Two upright side plates of a tracked robot stand with their inner faces 526 mm apart and have to be tied together at three places. Design the bar that does it. Each plate offers one 9 mm hole per bar, for an M8 screw, on the bar's centre line. A 2 mm deck lies on top of the bar, 15 mm above that line, and is fixed to it by M5 screws at several places across the width; on the front and rear bars, cameras and sensors are fixed to the outer face.  Take half the robot's weight, 200 N, at mid-span. It works dry and indoors, and three are made a year.

Fixings are wanted on top and on one side, at places that may still change, so I take 30 x 30 slotted profile in 6063-T6. Slot nuts then give an M5 thread anywhere along the bar, and no cross holes are needed.

The bar is sawn to 526 mm, and its length sets the distance between the plates, so both ends must be square. The profile's 6.8 mm core is already the right size for M8, so each end is simply tapped, 24 mm deep. That is three diameters of thread. One screw at each end would let the bar twist, but the deck screwed along its top prevents that.

200 N at mid-span gives 200 x 526 / 4 = 26 N m. With a section modulus of about 1,900 mm³ the stress is 14 MPa, and the bar sags about 0.3 mm.

The model, in OpenSCAD:

```openscad
// Cross member.

$fn = 96;
eps = 0.01;

SIDES = [-1, 1];
CORE = 6.8;
END_THREAD = 8;
PROFILE = 30;
PROFILE_R = 2;
HALF = PROFILE / 2;
SLOT = [[4.1, -eps], [4.1, 2.2], [8.25, 2.2], [8.25, 5.6], [4.85, 9]];  // half width, depth
CORNER_HOLE = 4.2;
CORNER_INSET = 3.4;
END_TAP = 24;
GAUGE = 600;
PLATE_T = 4;
PLATE_GAP = 66;
INNER_X = (GAUGE - PLATE_GAP) / 2 - PLATE_T;

length = 2 * INNER_X;

module corners(width, length) {
    for (a = SIDES, b = SIDES)
        translate([a * width / 2, b * length / 2])
            children();
}

module slot() {
    polygon(concat(
        SLOT,
        [for (i = [len(SLOT) - 1 : -1 : 0]) [-SLOT[i][0], SLOT[i][1]]]
    ));
}

// 30 x 30
module profile_section() {
    difference() {
        offset(r = PROFILE_R)
            square(PROFILE - 2 * PROFILE_R, center = true);
        for (a = [0 : 90 : 270])
            rotate(a)
                translate([0, -HALF])
                    slot();
        circle(d = CORE);
        corners(PROFILE - 2 * CORNER_INSET, PROFILE - 2 * CORNER_INSET)
            circle(d = CORNER_HOLE);
    }
}

difference() {
    linear_extrude(height = length)
        profile_section();
    for (z = [-eps, length - END_TAP])
        translate([0, 0, z])
            cylinder(d = END_THREAD, h = END_TAP + eps);
}
```
